Closes one side of a linear slide's body above its base, and carries the edge of the steel dust strip. Datum: the slide's centre plane x = 0, base underside z = 0, mid-length y = 0.
- Base: an upright lip with its outer face at x = 17.5, up to z = 26; beside it a groove out to x = 19.55 with its floor at z = 20. M2 threads at y = ±220, z = 23.5.
- End blocks: faces at x = 17.5 with M2 threads at y = ±240, z = 28. The blocks stand 490 mm apart.
- Dust strip: 32 wide, underside at z = 46, held down by a magnet 2.5 x 1 mm centred at x = 13.7.
- Moving slider: half-width 14 up to z = 43, then 11.
- Sensor brackets bolt to the outside anywhere along the length, with M3 square nuts 5.5 x 1.8 mm at z = 41.7.
- One is needed on each side: 2,400 a year.

Everything this cover does runs along its length: foot, wall, nut slot, magnet seat. That calls for an extrusion, in 6063-T6, sawn to 489.6 mm and anodised.

The foot stands in the base's groove and the 1.75 mm wall lies against the lip. Near the top a T-slot, 3.2 mm at its mouth and 5.8 inside, takes the square nuts and stops them turning, so a bracket can be set anywhere. The top turns inward to x = 11.5, 0.5 mm from the slider's neck, with its underside 0.8 mm above the slider's shoulder. A pocket 1 mm deep sets the magnet flush, so the strip lies flat.

The four countersunk M2 holes are symmetrical about mid-length. Turned end for end, the same piece fits the other side, and one die and one drill jig serve both.

CAD program (OpenSCAD, mm):

```openscad
// Side cover.

$fn = 96;

LENGTH = 490;
LEDGE_Z = 21;
UPPER_W = 38.5;
TOP_Z = 46;
OPENING = 23;
AXIS_Z = 28;
FOOT_DEPTH = 1;
END_PLAY = 0.2;
SIDE_WALL = 1.75;
SLOT_Z = 41.7;
SLOT_W = 3.2;
// T-slot for DIN 562 M3 nuts
SLOT_LIP = 1;
SLOT_DEPTH = 3.5;
SLOT_ROOM = 5.8;
LINE_Z = 36;
MAGNET_X = 13.7;
MAGNET_W = 2.5;
MAGNET_T = 1;
NOSE_SCREW_Y = 5;
LIP_SCREW_Y = 25;
LIP_SCREW_Z = 23.5;
MID = LENGTH / 2;
SIDE_X = UPPER_W / 2 - SIDE_WALL;
CLEAR = 2.2;  // M2
SINK = 2.24;  // ISO 10642: the head's diameter over the thread's
eps = 0.01;

// A hole down from z = 0, with a 90 degree countersink of diameter mouth.
module hole(d, depth, mouth) {
    sink = (mouth - d) / 2;
    translate([0, 0, -depth - eps])
        cylinder(d = d, h = depth + 2 * eps);
    translate([0, 0, -sink])
        cylinder(r1 = d / 2, r2 = mouth / 2 + eps, h = sink + eps);
}

module side_cover_outline() {
    out = UPPER_W / 2;
    inner = OPENING / 2;
    back = UPPER_W / 2 - SLOT_DEPTH;
    low = SLOT_Z - SLOT_ROOM / 2;
    high = SLOT_Z + SLOT_ROOM / 2;
    wall = 1.2;
    groove = MAGNET_W / 2 + 0.05;
    polygon([
        [SIDE_X, LEDGE_Z - FOOT_DEPTH],
        [out, LEDGE_Z - FOOT_DEPTH],
        [out, LINE_Z - 0.4],
        [out - 0.4, LINE_Z],
        [out, LINE_Z + 0.4],
        [out, SLOT_Z - SLOT_W / 2],
        [out - SLOT_LIP, SLOT_Z - SLOT_W / 2],
        [out - SLOT_LIP, low],
        [back, low],
        [back, high],
        [out - SLOT_LIP, high],
        [out - SLOT_LIP, SLOT_Z + SLOT_W / 2],
        [out, SLOT_Z + SLOT_W / 2],
        [out, TOP_Z - 0.5],
        [out - 0.5, TOP_Z],
        [MAGNET_X + groove, TOP_Z],
        [MAGNET_X + groove, TOP_Z - MAGNET_T],
        [MAGNET_X - groove, TOP_Z - MAGNET_T],
        [MAGNET_X - groove, TOP_Z],
        [inner, TOP_Z],
        [inner, TOP_Z - MAGNET_T - wall],
        [back - wall, TOP_Z - MAGNET_T - wall],
        [back - wall, low - wall],
        [SIDE_X, low - wall]
    ]);
}

SIDE_HOLES = [
    for (s = [[NOSE_SCREW_Y, AXIS_Z], [LIP_SCREW_Y, LIP_SCREW_Z]], end = [-1, 1])
        [end * (MID - s[0]), s[1]]
];

module cover() {
    difference() {
        rotate([90, 0, 0])
            linear_extrude(height = 2 * (MID - END_PLAY), center = true)
                side_cover_outline();
        for (p = SIDE_HOLES)
            translate([UPPER_W / 2, p[0], p[1]])
                rotate([0, 90, 0])
                    hole(CLEAR, SIDE_WALL, 2 * SINK);
    }
}

cover();
```
